The drive pinion of a robot track turns just above a cable chain. It needs a housing that keeps fingers and swarf off, holds grease at the teeth and catches what drips.

Datum: the pinion's axis, z down from the plate that the part hangs on, x towards the rack.
- Pinion: 68 across the tips, from z 3.7 to 29.7.
- Rack: tooth tips at x 30, roots at x 34.5, from z 6.9 to 26.5. It passes straight through along y.
- Plate: four M4 threads at x ±15, y ±44.
- Grease comes from a lubricator through a push-in elbow with an M12 × 1 thread, and must reach the teeth at mid-height of the rack.
- Room: x up to 38, where a beam begins, and z up to 38, where the chain passes.
- No load but its own weight. Sixty a year.

Sheet metal would close the space, but it gives the grease elbow no thread. A block milled from 6061 plate holds the pocket, the thread and the screw holes in one piece, and at 60 a year it needs no tooling.

The block is 78 × 104 and 33 deep. A 71 mm pocket leaves 1.5 round the pinion's tips, and a 2 mm floor runs 1.3 below it. Towards the rack the walls stop at x 27, 3 short of the tooth tips, so the pocket opens only there. The floor alone runs on to x 36, under the whole tooth depth, to catch grease.

The M12 × 1 port enters from the end at z 16.7, the rack's mid-height, through 16.5 of solid wall. It opens right beside the teeth, which wipe the grease off.

Four screws pass up through the full height, with their heads sunk 4.5 into the underside, clear of the chain.

The part in CadQuery (millimetres):

```python
"""Pinion guard. Its floor runs on under the rack's teeth.

Here z = 0 is the guard's underside, 33 below the plate, and z points up.
"""

import cadquery as cq

FOOT_T = 12
BEAM = 100
BEAM_TOP = FOOT_T + BEAM
PAD_T = 5.5
SEAT_Z = BEAM_TOP + PAD_T
MODULE = 2
TEETH = 32
PINION_R = MODULE * TEETH / 2
RACK_H = 19.6
DECK_Z = 156
MOUNT_L = 104
MOUNT_T = 12
GUARD_BACK, GUARD_FRONT, GUARD_LIP, GUARD_H, GUARD_FLOOR, GUARD_SCREW = 42, 27, 36, 33, 2, (15, 44)  # round the pinion, open only to the rack
CLEAR = {3: 3.4, 4: 4.5, 5: 5.5, 6: 6.6, 8: 9, 10: 11, 12: 13.5, 16: 16.5}

PINION_Z = SEAT_Z + RACK_H / 2
GUARD_Z = DECK_Z - MOUNT_T - GUARD_H


def guard_outline():
    return (
        cq.Sketch()
        .push([((GUARD_LIP - GUARD_BACK) / 2, 0)])
        .rect(GUARD_BACK + GUARD_LIP, MOUNT_L)
        .reset()
        .vertices()
        .fillet(3)
    )


front = cq.Workplane("XY", origin=(GUARD_FRONT, 0, GUARD_FLOOR)).box(
    GUARD_LIP, MOUNT_L, GUARD_H, centered=(False, True, False)
)
pocket = (
    cq.Workplane("XY", origin=(0, 0, GUARD_FLOOR))
    .circle(PINION_R + MODULE + 1.5)
    .extrude(GUARD_H - GUARD_FLOOR)
)
# grease comes in here, and wipes onto the teeth
grease = (
    cq.Workplane("XZ", origin=(0, MOUNT_L / 2, PINION_Z - GUARD_Z))
    .circle(12 / 2)
    .extrude(MOUNT_L / 2 - PINION_R)
)

guard = (
    cq.Workplane("XY")
    .placeSketch(guard_outline())
    .extrude(GUARD_H)
    .cut(front)
    .cut(pocket)
    .faces("<Z")
    .workplane(origin=(0, 0, 0))
    .rect(2 * GUARD_SCREW[0], 2 * GUARD_SCREW[1], forConstruction=True)
    .vertices()
    .cboreHole(CLEAR[4], 8, 4.5)
    .cut(grease)
)

result = guard
```
